- Holds a plastic hose junction below a lifter's cross arm.
- Above: the flat underside of a 50 mm square steel tube, to which it is welded. This face is the datum.
- Below: the junction's upper face, 22 mm under the datum. The junction is 18 mm high and has two round ears, 9 mm across, 22 mm apart along the arm.
- M4 × 25 screws come up through the ears.
- Hoses are pushed in and pulled out by hand: allow 100 N in any level direction, 31 mm below the datum.
- Painted with the arm; threads masked.
- Needed: 1,200 a year.

Strength hardly matters here: 100 N × 31 mm on a 35 × 15 mm foot gives 2.4 MPa across its weak direction. The ears set the size. Together they measure 31 × 9 mm, so a 35 × 15 mm block backs them fully, with 2 mm over at the ends and 3 mm at the sides.

I saw it 22 mm long from S235 flat bar, which welds readily to the arm, then drill and tap it from below. The screws pass 18 mm of junction and enter 7 mm, so 10 mm of M4 thread is enough. The tapping drill ends 14 mm up, counting its point. That leaves 8 mm of solid steel under the weld.

CAD program (build123d, mm):

```python
"""Fitting post. Its top is welded under the arm, and the tee or cross is screwed to its foot at z = 0."""

import math
from build123d import *

POST_L, POST_W, POST_H, POST_THREAD_L, POST_DRILL_L = 35, 15, 22, 10, 13
UNION_EAR = 11
DRILL_POINT = 118
UP = (Align.CENTER, Align.CENTER, Align.MIN)


def facing(point, way, x_way=None):
    """The place of a piece whose own z axis points this way."""
    return Location(Plane(origin=point, z_dir=way, x_dir=x_way))


def rod(start, way, d, length, mode=Mode.ADD):
    with Locations(facing(start, way)):
        Cylinder(d / 2, length, align=UP, mode=mode)


def bore(start, way, d, depth):
    rod(start, way, d, depth, Mode.SUBTRACT)


def point_depth(d):
    return d / 2 / math.tan(math.radians(DRILL_POINT / 2))


def drilled(start, way, d, depth):
    """A blind hole that ends in the drill's point."""
    bore(start, way, d, depth)
    with Locations(facing(Vector(start) + Vector(way) * depth, way)):
        Cone(d / 2, 0, point_depth(d), align=UP, mode=Mode.SUBTRACT)


def tapped(start, way, d, thread_l, drill_d, drill_l):
    bore(start, way, d, thread_l)
    drilled(start, way, drill_d, drill_l)


with BuildPart() as post:
    Box(POST_W, POST_L, POST_H, align=UP)
    for end in (-1, 1):
        tapped((0, end * UNION_EAR, 0), (0, 0, 1), 4, POST_THREAD_L, 3.3, POST_DRILL_L)

result = post.part
```
